First bone of a robotic ring finger, between the knuckle and the middle joint. One tendon closes the finger, springs open it, and a reader's fingers feel its shape.

- Origin at the knuckle's pin; the middle joint's pin is parallel, 37.5 mm further on. Both pins are 3 x 14 mm and are held by this bone.
- The knuckle's tongue is 7.6 wide with a 6.2 mm radius; the next bone's tongue is 8 wide with a 6 mm radius.
- Each joint bends 90° toward the palm and must stop when straight.
- The tendon, 0.6 mm thick, comes in 4.5 mm in front of the knuckle's pin and leaves 2.9 mm in front of the other. It pulls 36 N.
- Spring legs 9.5 mm long press on this bone, 3.4 mm behind the first pin and 2.25 mm behind the second.
- The roots of the neighbouring fingers lie 22 and 24 mm to the sides.
- 10 a year.

A reader must take it for a finger, so the body is an oval, 15 to 16 mm wide and 0.92 times as thick. It is printed in PLA on its back, with the layers along the bone.

Both ends are forks, with 0.3 mm of play on each side of the tongues. The 2.98 mm holes grip the pins. At the middle joint each cheek holds 2.7 mm of pin, so 36 N gives 36 / (2 x 3 x 2.7) = 2.2 MPa.

The pins lie 1 mm in front of the oval's middle, which leaves more room behind them for the springs. The ends are rounded on the palm side so that the joints can bend. At the back they stay square and stop the finger when it is straight.

A channel 4.3 mm wide runs through the bone, with the tendon along its front and the spring legs along its back. At the knuckle it is deeper, for the larger spring. A sloping mouth lets the tendon in.

The model, in FreeCAD:

```python
"""Ring proximal."""

import math
import FreeCAD as App
import Part
from FreeCAD import Vector

FAR = 60  # a cut that goes right through
PIN_TIGHT = 2.98
PIN_FORWARD = 1  # the pins lie in front of the middle
CHEEK_PLAY, STOP_PLAY, NOSE_RELIEF = 0.3, 0.15, 0.25
CHEEK_EDGE = 0.9  # two beads
CHANNEL, CHANNEL_FRONT = 4.4, -3.4
DIGITS = {
    "ring": dict(lengths=(37.5, 22, 12.5, 17), radii=(6.2, 6, 5.3), tongues=(7.6, 8, 7),
                 full=0.92, widths=((15.5, 16, 15), (14.5, 14, 13.5), (13, 13, 12))),
}
FINGER_SPRING = (0.5, 2.25, 7, 0.52, 9.5, 5.5, 40)
KNUCKLE_SPRING = (0.6, 3.4, 6, 0.62, 9.5, 6.5, 45)
KNUCKLE_SLOT, KNUCKLE_RELIEF = 4.6, 1.6


def block(xs, ys, zs):
    return Part.makeBox(abs(xs[1] - xs[0]), abs(ys[1] - ys[0]), abs(zs[1] - zs[0]),
                        Vector(min(xs), min(ys), min(zs)))


def rounded_corner(radius, z, way):
    """Rounds the palm side of a hinge's end about its pin at z; the back stays square and is the stop."""
    middle = z - way * NOSE_RELIEF
    slant = radius * math.sqrt(0.5)
    nose = Part.Arc(Vector(-FAR, -radius, middle),
                    Vector(-FAR, -slant, middle + way * slant),
                    Vector(-FAR, 0, middle + way * radius)).toShape()
    outside = Part.makePolygon([
        Vector(-FAR, 0, middle + way * radius),
        Vector(-FAR, 0, middle + way * 20),
        Vector(-FAR, -20, middle + way * 20),
        Vector(-FAR, -20, middle),
        Vector(-FAR, -radius, middle),
    ])
    return Part.Face(Part.Wire([nose] + outside.Edges)).extrude(Vector(2 * FAR, 0, 0))


def digit_skin(name, stations):
    """Lofts oval sections (z, width)."""
    sections = []
    for z, width in stations:
        oval = Part.Ellipse(Vector(0, PIN_FORWARD, z), width / 2, width * DIGITS[name]["full"] / 2)
        sections.append(Part.Wire([oval.toShape()]))
    return Part.makeLoft(sections, True, False)


def fork(name, joint, z, way):
    """Two cheeks round the pin at z, open toward way."""
    radius, half = DIGITS[name]["radii"][joint], DIGITS[name]["tongues"][joint] / 2 + CHEEK_PLAY
    cuts = [
        rounded_corner(radius, z, way),
        block((-half, half), (-FAR, FAR), (z - way * (radius + STOP_PLAY), z + way * FAR)),
        Part.makeCylinder(PIN_TIGHT / 2, 2 * FAR, Vector(-FAR, 0, z), Vector(1, 0, 0)),
    ]
    width = DIGITS[name]["widths"][joint - 1][-1] if joint else DIGITS[name]["widths"][0][0]
    edge = DIGITS[name]["full"] * math.sqrt((width / 2) ** 2 - (half + CHEEK_EDGE) ** 2)
    for side, reach in ((1, STOP_PLAY), (-1, STOP_PLAY if joint else KNUCKLE_RELIEF)):  # the cheeks' knife edges are blunted
        cuts.append(block((-FAR, FAR), (PIN_FORWARD + side * edge, side * FAR), (z - way * (radius + reach), z + way * FAR)))
    return cuts


def channel(low, high, spring=FINGER_SPRING, width=CHANNEL):
    """For the tendon along its palm side and the springs' legs along its back."""
    wire, radius = spring[:2]
    back, half = radius + wire / 2 + 0.05, width / 2 - 0.05
    slot = block((-half, half), (CHANNEL_FRONT, back), (low, high))
    corners = [e for e in slot.Edges
               if abs(e.CenterOfMass.y - CHANNEL_FRONT) < 0.01 and abs(e.CenterOfMass.x) > half - 0.01]
    return slot.makeFillet(1.2, corners)


name = "ring"

digit = DIGITS[name]
length, radius, widths = digit["lengths"][0], digit["radii"][0], digit["widths"][0]
end = length + digit["radii"][1]
bone = digit_skin(name, [(-radius + (end + radius) * i / (len(widths) - 1), width) for i, width in enumerate(widths)])

cuts = fork(name, 0, 0, -1)
half = digit["tongues"][0] / 2 + CHEEK_PLAY
cuts.append(block((-half, half), (-FAR, 1), (0, radius + KNUCKLE_RELIEF)))
mouth = [(0, radius), (-5.2, radius), (-5.2, radius + KNUCKLE_RELIEF), (CHANNEL_FRONT + 0.4, radius + 14), (0, radius + 14), (0, radius)]
cuts.append(Part.Face(Part.makePolygon([Vector(-1.2, y, z) for y, z in mouth])).extrude(Vector(2.4, 0, 0)))  # the tendon's mouth
cuts.append(channel(0, KNUCKLE_SPRING[4] + 0.5, KNUCKLE_SPRING, KNUCKLE_SLOT))
cuts += fork(name, 1, length, 1)
cuts.append(channel(0, length))

for cut in cuts:
    bone = bone.cut(cut)

result = bone.removeSplitter()
Part.show(result)
```
